- Upper shell of a soccer robot's foot. It kicks the ball and hides the metal sole.
- Datum: centre of the ankle; x sideways, y back, z up.
- Sole plate: 54.4 × 98.4 × 2 mm, underside at z = −28, y from −35.2 to 63.2. Countersunk M2 × 6 screws come up through it at x = ±22, y = −16 and 46.
- An ankle bracket stands on the plate: 26 mm wide, y = −26 to 61.
- The foot rolls ±30° under the shin, which also tips at least 60° both ways. The shin's fork is 46 mm wide, 49.2 mm over its 4 mm screw heads on a 16 mm circle, with ends of 11 mm radius about the ankle.
- The shin's cover stands outside the fork, 57.4 mm wide at the back and 58.6 mm in front. With the shin upright its lower edge runs through y, z = (−21, 9), (−7, −1), (20.5, −1) and (39, 31), with corners rounded at 8 mm or more.
- The sole plate carries the weight; the cover takes kicks, knocks and scuffing.
- White. It is removed for repairs many times.
- 40 a year, the same for left and right.

At full roll the corner of the shin's fork dips 23 sin 30° + 11 cos 30° = 21 mm below the ankle. The cover's top is at 19 mm, so the fork enters it. I therefore open the top 36 mm wide: the fork passes by 0.7 mm, but its screw heads can touch at 45° tip with 25° roll, which the controller must avoid. The shin's cover touches sooner. At full roll its width alone takes it down 28.7 sin 30° = 14.35 mm, which leaves it (19 − 14.35) / cos 30° = 5.4 mm below the ankle. Its rear corner is that low at 15° backward tip, and its front corner, in the same way, at 36° forward; at 60° backward hardly any roll is left. The controller must keep roll and tip within this too. Lengthwise the opening clears the bracket by 2 mm in front and 1 mm behind.

What remains is a low frame, 58 × 102 × 9 mm. It is symmetrical, so one shape fits both feet. I print it in PA12 powder, which takes kicks and needs no mould.

The sole plate lies in a 2 mm rebate with 0.3 mm play, so the rim hides its edge. Side walls above it are 2.5 mm and the top is 1.5 mm. Since the cover comes off often, the screws go into M2 metal inserts, set in blocks that join the side walls. The upper edge is rounded at 2.5 mm.

The part in FreeCAD (millimetres):

```python
"""Foot cover."""

import math
import FreeCAD as App
import Part
from FreeCAD import Vector

ANKLE_H = 29
SHEET = 2
WALL = 1.5
BOSS_D = 7
PAD_T, FOOT_H, FOOT_BEVEL = 1, 10, 2.5
FOOT_HALF, TOE_Y, HEEL_Y, FOOT_CORNER = 29, -37, 65, 9
SOLE_Z = PAD_T - ANKLE_H
FOOT_OPENING = [(18, -28, 6), (18, 62, 3)]
FOOT_COVER_SCREWS = [(x, y) for x in (-22, 22) for y in (-16, 46)]
INSERT_D, INSERT_L = 3, 4


def both_halves(half):
    return [*half, *((-u, *rest) for u, *rest in reversed(half))]


def outline(z, corners, grow=0):
    points = [Vector(u, v, z) for u, v, radius in corners]
    arcs = []
    for i, (u, v, radius) in enumerate(corners):
        corner = points[i]
        back = (points[i - 1] - corner).normalize()
        ahead = (points[(i + 1) % len(points)] - corner).normalize()
        half_turn = (math.pi - back.getAngle(ahead)) / 2
        reach = radius * math.tan(half_turn)
        middle = corner + (back + ahead).normalize() * (radius / math.cos(half_turn) - radius)
        arcs.append((corner + back * reach, middle, corner + ahead * reach))
    edges = []
    for i, arc in enumerate(arcs):
        edges.append(Part.Arc(*arc).toShape())
        edges.append(Part.LineSegment(arc[2], arcs[(i + 1) % len(arcs)][0]).toShape())
    face = Part.Face(Part.Wire(edges))
    return face.makeOffset2D(grow) if grow else face


def window(z, x, y, width, height, radius=2):
    w, h = width / 2, height / 2
    return outline(z, [(x - w, y - h, radius), (x + w, y - h, radius), (x + w, y + h, radius), (x - w, y + h, radius)])


def foot_outline(z, grow=0):
    c = FOOT_CORNER
    return outline(z, both_halves([(FOOT_HALF - c, TOE_Y, c), (FOOT_HALF, TOE_Y + c, c), (FOOT_HALF, HEEL_Y - c, c), (FOOT_HALF - c, HEEL_Y, c)]), grow)


seat, top = SOLE_Z + SHEET, FOOT_H - ANKLE_H
foot = foot_outline(SOLE_Z).extrude(Vector(0, 0, top - SOLE_Z))
foot = foot.makeFillet(FOOT_BEVEL, [e for e in foot.Edges if e.CenterOfMass.z > top - 0.01])
foot = foot.cut(foot_outline(SOLE_Z, -WALL).extrude(Vector(0, 0, SHEET)))  # the sole plate lies in this rebate

cavity = foot_outline(seat, -WALL - 1).extrude(Vector(0, 0, top - seat - WALL))
for x, y in FOOT_COVER_SCREWS:
    boss = window(seat, x + math.copysign(2, x), y, BOSS_D + 4, BOSS_D, 3)
    cavity = cavity.cut(boss.extrude(Vector(0, 0, FOOT_H)))
foot = foot.cut(cavity)

foot = foot.cut(outline(seat, both_halves(FOOT_OPENING)).extrude(Vector(0, 0, FOOT_H)))
for x, y in FOOT_COVER_SCREWS:
    foot = foot.cut(Part.makeCylinder(INSERT_D / 2, INSERT_L + 1, Vector(x, y, seat)))

result = foot.removeSplitter()
Part.show(result)
```
